A lithium pack rides on the side of a pushed field cart and is lifted out by hand for charging. It needs a seat that keeps it in place over kerbs; five a year.

The pack measures 70 x 120 mm in plan and is 132 mm high, with all edges rounded by 5 mm. It weighs 2.2 kg, and its leads leave from the top. It stands lengthwise over a 30 mm wide profile rail, centred on it, and the rail's top has one 8 mm slot along its middle that takes M6 slot nuts.

Count on jolts of 3 g, about 65 N in any level direction. The cart is rinsed with a hose and lime drips from above, so water must not stand round the pack. No tool should be needed to take the pack out.

A deep open-topped tray holds the pack by its own weight, so it simply lifts out. Inside it is 71.6 x 121.6 mm, 0.8 mm clear on each side, which allows for print tolerance and some grit. The walls are 2.7 mm thick and 70 mm high in all. Over the 5 mm floor they hold 65 mm of the pack, about half its height, and leave the rest to grip.

The rail covers only the middle 30 mm of the floor. Four 5 mm drain holes stand 32.5 mm off the centreline, outside the rail and under the pack's rounded edges, so neither blocks them.

Two ears, 5 mm thick and 22 mm wide, continue the floor along the slot. Their 6.6 mm holes are 150 mm apart and leave room for an 18 mm washer, which spreads the screw's load on the plastic.

Tray, ears and drains come out of the nylon powder in one piece, with no mould. PA12 takes knocks and lime well.

The model, in CadQuery:

```python
"""Battery shoe."""

import cadquery as cq

BATTERY = (70, 120, 132)
SHOE_FLOOR = 5
SHOE_H = 70
SHOE_PLAY = 1.6
SHOE_EAR = 75
SHOE_DRAIN_D, SHOE_DRAINS = 5, (65, 90)  # under the pack's rounded edges and beside the base rail
CLEAR = {3: 3.4, 4: 4.5, 5: 5.5, 6: 6.6, 8: 9}


def pad(w, d, r, z0, z1):
    return (
        cq.Workplane("XY", origin=(0, 0, z0))
        .box(w, d, z1 - z0, centered=(True, True, False))
        .edges("|Z")
        .fillet(r)
    )


ears = (
    cq.Workplane("XY")
    .slot2D(2 * SHOE_EAR + 22, 22, 90)
    .pushPoints([(0, s * SHOE_EAR) for s in (-1, 1)])
    .circle(CLEAR[6] / 2)
    .extrude(SHOE_FLOOR)
)
drains = (
    cq.Workplane("XY")
    .rarray(*SHOE_DRAINS, 2, 2)
    .circle(SHOE_DRAIN_D / 2)
    .extrude(SHOE_FLOOR)
)

shoe = (
    pad(BATTERY[0] + 7, BATTERY[1] + 7, 8, 0, SHOE_H)
    .union(ears)
    .cut(pad(BATTERY[0] + SHOE_PLAY, BATTERY[1] + SHOE_PLAY, 5, SHOE_FLOOR, SHOE_H))
    .cut(drains)
)

result = shoe
```
